- Holds the last rotating shaft of a robot wrist, so that it can be built and preloaded on the bench. Distances run along the shaft from the wrist's centre.
- It enters a 37 mm bore in the wrist body, whose face at 52 mm is 42 mm square with four M3 threads on a 50 mm circle, at the corners.
- Bearings: 20 × 32 × 7 mm from 31.5 mm, and 25 × 37 × 7 mm from 68 mm, back to back.
- A 28 × 38 × 7 mm lip seal closes the outer end. The turning flange starts at 85 mm. From 90 mm it is 63 mm across and covers the M3 screws, but its four M6 through threads lie on the same 50 mm circle.
- Payload: 14 kg, centred at 150 mm. That loads the bearings with about 430 N outside and 300 N inside.
- Dust and sparks. 40 a year.

Both bearing seats must share one axis, so this is a turned part: 42CrMo4 bar, pre-hardened so that nothing warps after machining. Aluminium would be lighter, but the walls are thin. There is 2.5 mm round the inner bearing and 1.8 mm round the seal, or 1.4 mm under the groove outside it.

A rib of 30 mm bore stands between the seats. Each bearing's outer ring rests on one side of it, which is what a back-to-back pair needs. The spigot is 36.98 mm, a close slide in the body, so the screws needn't locate anything.

The flange is 5 mm thick and milled to the body's 42 mm square. Ahead of it the nose drops to 41.6 mm round, and the M3 heads at the corners just clear it. The nose ends at 84 mm, 1 mm short of the turning flange. Two shallow rings are turned in its outside.

CAD program (build123d, mm):

```python
"""Spindle housing. The nose: the wrist's last shaft is built and preloaded in it, and then goes into the wrist body as one."""

import math
from build123d import *

LEAD_IN = 0.5
FLOAT_PLAY = 0.02
BEARING_GRIP = 0.01
CLEARANCE = {3: 3.4, 4: 4.5, 5: 5.5, 6: 6.6, 8: 9, 10: 11, 12: 13.5}
FLANGE_BEARING = (25, 37, 7)
SPINDLE_BEARING = (20, 32, 7)
FLANGE_SEAL = (28, 38, 7)
DRUM_HALF = 21
NECK_END = 52
NOSE_END = 84
NOSE_FLANGE = 5
NOSE_RINGS = (75, 79)
NOSE_RING = (1, 0.4)
DRUM_BORE = 37
MITRE_BACK = 31
FLANGE_BEARING_Z = 68
MITRE_SHIM = (14, 23.5, 0.5)
FLANGE_PCD = 50


def polar(r, angle):
    return r * math.cos(math.radians(angle)), r * math.sin(math.radians(angle))


def ring_of(r, count, start=0):
    return [polar(r, start + 360 * k / count) for k in range(count)]


def square_of(x, y=None):
    return [(a * x / 2, b * (y or x) / 2) for a, b in ((1, 1), (-1, 1), (-1, -1), (1, -1))]


def outline(*corners):
    """A face in XY. A corner is (x, y) or (x, y, chamfer); ("arc", x, y) is a point on an arc between its neighbours."""
    points = []
    for before, corner, after in zip(corners[-1:] + corners, corners, corners[1:] + corners[:1]):
        if corner[0] == "arc":
            points.append((Vector(corner[1:]), True))
        elif len(corner) == 3:
            here = Vector(corner[:2])
            points += [(here + (Vector(other[:2]) - here).normalized() * corner[2], False) for other in (before, after)]
        else:
            points.append((Vector(corner), False))
    edges = []
    for k, (point, on_arc) in enumerate(points):
        (following, curved), (last, _) = points[(k + 1) % len(points)], points[(k + 2) % len(points)]
        if not on_arc:
            edges.append(Edge.make_three_point_arc(point, following, last) if curved else Edge.make_line(point, following))
    face = Face(Wire(edges))
    return face if face.normal_at().Z > 0 else -face


def half_section(*corners):
    """The half section of a round piece, from (radius, z) corners."""
    return Plane.XZ * outline(*corners)


def belt(*circles):
    """The face inside a belt laid anticlockwise round circles (x, y, radius); a negative radius makes a hollow."""
    ways = []
    for (x0, y0, r0), (x1, y1, r1) in zip(circles, circles[1:] + circles[:1]):
        ways.append(math.degrees(math.atan2(y1 - y0, x1 - x0) - math.acos((r0 - r1) / math.hypot(x1 - x0, y1 - y0))))
    corners = []
    for (x, y, r), first, last in zip(circles, ways[-1:] + ways, ways):
        sweep = (last - first) % 360 if r > 0 else -((first - last) % 360)
        start, middle, end = [(x + u, y + v) for u, v in (polar(r, first + sweep * part) for part in (0, 0.5, 1))]
        corners += [start, ("arc", *middle), end]
    return outline(*corners)


def rounded(width, height, r, x=0, y=0):
    return belt(*[(x + u, y + v, r) for u, v in square_of(width - 2 * r, height - 2 * r)])


def disc(r):
    return Face(Wire.make_circle(r))


def cut_round(*corners):
    add(Solid.revolve(half_section(*corners), 360, Axis.Z), mode=Mode.SUBTRACT)


def bore(d, depth, lead_in=0.0):
    """A flat-bottomed or through hole, down from each active location."""
    mouth = [(d / 2 + lead_in, 0), (d / 2, -lead_in)] if lead_in else [(d / 2, 0)]
    cut_round((0, 0), *mouth, (d / 2, -depth), (0, -depth))


def holes(spots, d, level, depth):
    with Locations(*[(x, y, level) for x, y in spots]):
        bore(d, depth)


NOSE_SCREWS = ring_of(FLANGE_PCD / 2, 4, 45)  # a driver reaches them through the turning flange's M6 threads
SPINDLE_BEARING_Z = MITRE_BACK + MITRE_SHIM[2]


def spindle_housing_section():
    """As turned, with its flange still round."""
    spigot, rim, rib, top = (DRUM_BORE - FLOAT_PLAY) / 2, math.sqrt(2) * DRUM_HALF, SPINDLE_BEARING[1] / 2 - 1, NECK_END + NOSE_FLANGE
    rear, front, seal_r = (SPINDLE_BEARING[1] - BEARING_GRIP) / 2, (FLANGE_BEARING[1] - BEARING_GRIP) / 2, FLANGE_SEAL[1] / 2
    shoulder, seal_floor, nose = SPINDLE_BEARING_Z + SPINDLE_BEARING[2], NOSE_END - FLANGE_SEAL[2], DRUM_HALF - 0.2
    rings = [(nose - r, z + along) for z in NOSE_RINGS for r, along in ((0, 0), (NOSE_RING[1], 0), NOSE_RING[::-1], (0, NOSE_RING[0]))]
    return half_section((rear, SPINDLE_BEARING_Z, LEAD_IN), (spigot, SPINDLE_BEARING_Z, LEAD_IN), (spigot, NECK_END), (rim, NECK_END), (rim, top), (nose, top), *rings, (nose, NOSE_END, 0.3),
                        (seal_r, NOSE_END, LEAD_IN), (seal_r, seal_floor), (front, seal_floor), (front, FLANGE_BEARING_Z), (rib, FLANGE_BEARING_Z), (rib, shoulder), (rear, shoulder))


def nose_flange_outline():
    return rounded(2 * DRUM_HALF, 2 * DRUM_HALF, 2)


with BuildPart() as housing:
    revolve(spindle_housing_section(), Axis.Z)
    extrude(Pos(0, 0, NECK_END) * (disc(2 * DRUM_HALF) - nose_flange_outline()), NOSE_FLANGE, mode=Mode.SUBTRACT)
    holes(NOSE_SCREWS, CLEARANCE[3], NECK_END + NOSE_FLANGE, NOSE_FLANGE)

result = housing.part
```
